- Tightens a monitor arm's clamp against the underside of a desk.
- Runs in an M10 × 1.5 thread, 8.5 mm long, in a steel jaw. Datum: that thread's lower end.
- Carries at its top a steel pressure plate, 3 mm thick with a 6.5 mm hole. The plate must stop turning when it meets the desk, and must never come off.
- The plate's seat on the screw travels from 8.5 to 53.5 mm above the datum. It must stop there: a little higher, and the plate clears the upright that keeps it straight, turns over it and jams.
- A plastic hand knob at the lower end applies 3 N·m and must neither slip nor pull off.
- The jaw can be fitted from above, before the plate.
- Indoors; 100,000 a year.

At 3 N·m an M10 thread pushes with about 3 / (0.2 × 0.010) = 1.5 kN. That is light work for steel, so I choose for forming: soft C10C, cold-headed, thread rolled, zinc-plated. The same softness lets the top be staked.

- **Top:** a 6 mm tenon, 3.3 mm long, passes through the 3 mm plate and is upset to a 9 mm head. The 0.3 mm of play lets the plate stand still while the screw turns. Thrust goes through the 10 mm shoulder, at about 33 MPa on the plate.
- **Stop:** an 11.5 mm collar begins 53.5 mm below the shoulder and meets the jaw at exactly the required height. Above it, a relief 8 mm across and 2.5 mm long lets the rolled thread end cleanly.
- **Bottom:** a hexagon, 14 mm across flats and 6 mm thick, is moulded into the knob. Its flats carry the torque, and its overhang beyond the collar stops the knob pulling off.

The part in OpenSCAD (millimetres):

```openscad
/*
Clamp screw, upright. z = 0 is the shoulder that the plate sits on, 8.5 to 53.5 mm above the brief's datum.

JAW_TOP, JAW_Z and CLAMP_TOP are heights from the desk's top.
*/

$fn = 96;
eps = 0.01;

JAW_TOP = -34;
JAW_Z = -92;
JAW_BOSS = 2.5;
CLAMP_TOP = -54;
CLAMP_L = 65;
DISH_T = 3;
DISH_DEEP = 4;
STOP_D = 11.5;  // the screw's collar meets the jaw while the plate's rim is still beside the upright
STAKE_D = 9;  // head that is upset on the screw's tenon
STAKE_H = 1.6;
CLAMP_UP = JAW_TOP - CLAMP_TOP - DISH_DEEP - DISH_T;

// keys the knob
CLAMP_HEAD_FLATS = 14;
CLAMP_HEAD_START = -CLAMP_L - 6;
CLAMP_HEAD_END = -CLAMP_L;

CLAMP_NECK = DISH_T + 0.3;
CLAMP_STOP = JAW_Z - JAW_BOSS - CLAMP_TOP - CLAMP_UP;
CLAMP_RUN = CLAMP_STOP + 2.5;  // the thread ends in a relief
CLAMP_SHANK = [
    [0, -CLAMP_L - eps],
    [STOP_D / 2, -CLAMP_L - eps],
    [STOP_D / 2, CLAMP_STOP],
    [4, CLAMP_STOP],
    [4, CLAMP_RUN],
    [5, CLAMP_RUN],
    [5, 0],
    [3, 0]
];

module shank() {
    rotate_extrude()
        polygon(concat(CLAMP_SHANK, [[3, CLAMP_NECK + eps], [0, CLAMP_NECK + eps]]));
}

module stake() {
    translate([0, 0, CLAMP_NECK])
        cylinder(d = STAKE_D, h = STAKE_H);
}

module head() {
    translate([0, 0, CLAMP_HEAD_START])
        cylinder(r = CLAMP_HEAD_FLATS / sqrt(3), h = CLAMP_HEAD_END - CLAMP_HEAD_START, $fn = 6);
}

union() {
    shank();
    stake();
    head();
}
```
